A belt idler stands on an 8 mm steel slide, 60 mm wide, that moves 52 mm to tension the belt. Design the seat it slides on, welded to the saw body's 3 mm floor.

Measure rearward from the spindles' line, along the idler's lane. The idler's axis travels from -1 to 51 mm. Under it hangs an M10 bolt head, 6.4 mm high and 18.5 across corners. The slide ends 80 mm behind the idler. Two M8 x 20 screws with 1.6 mm washers clamp it through slots, 66 mm back and 17.5 mm either side. A jack screw pushes its rear end, 17 mm above the floor. The rear wall's inside is at 132 mm.

A spindle flange, 102 mm across, is centred at zero, 68 mm to one side. The belt pushes with 740 N, 63 mm above the floor. 600 a year.

The screws set the thickness. After washer and slide, 10.4 mm of each M8 screw is left. A 12 mm bed takes all of it in thread and keeps the tip off the thin floor. It also puts the jack screw 5 mm up the slide's 8 mm end face, and leaves 5.6 mm under the idler's bolt head.

The bed is as wide as the slide, 60 mm, and runs from 40 to 123 mm. Starting much nearer would foul the spindle flange, which its front corner clears by 5 mm. As the idler travels back to 51 mm, its bolt head would run into the bed, so the front edge has a 20 mm wide notch, rounded about that end point.

The 740 N tips the slide with 38 Nm. Fully forward, it ends 13 mm behind the screws, which then hold 2.9 kN together. S355 plate, laser-cut and tapped, welds well to the body.

CAD program (CadQuery, mm):

```python
"""Idler bed. Welded to the body's floor; its notch clears the head of the idler's foot bolt."""

import cadquery as cq

IDLER_TRAVEL = (-1, 51)  # of the idler's axis, rearward from the spindles' line
BED_X = (40, 123)
BED_T = 12
SLIDE_W = 60
SLIDE_SCREWS = [(66, y) for y in (-17.5, 17.5)]

result = (
    cq.Workplane("XY")
    .box(BED_X[1] - BED_X[0], SLIDE_W, BED_T, centered=(False, True, False))
    .translate((BED_X[0], 0, 0))
    .edges("|Z")
    .fillet(2)
)
notch = (
    cq.Workplane("XY")
    .pushPoints([(IDLER_TRAVEL[1] - 10, 0)])
    .slot2D(40, 20)
    .extrude(BED_T)
)
screw_holes = cq.Workplane("XY").pushPoints(SLIDE_SCREWS).circle(8 / 2).extrude(BED_T)

result = result.cut(notch).cut(screw_holes)
```
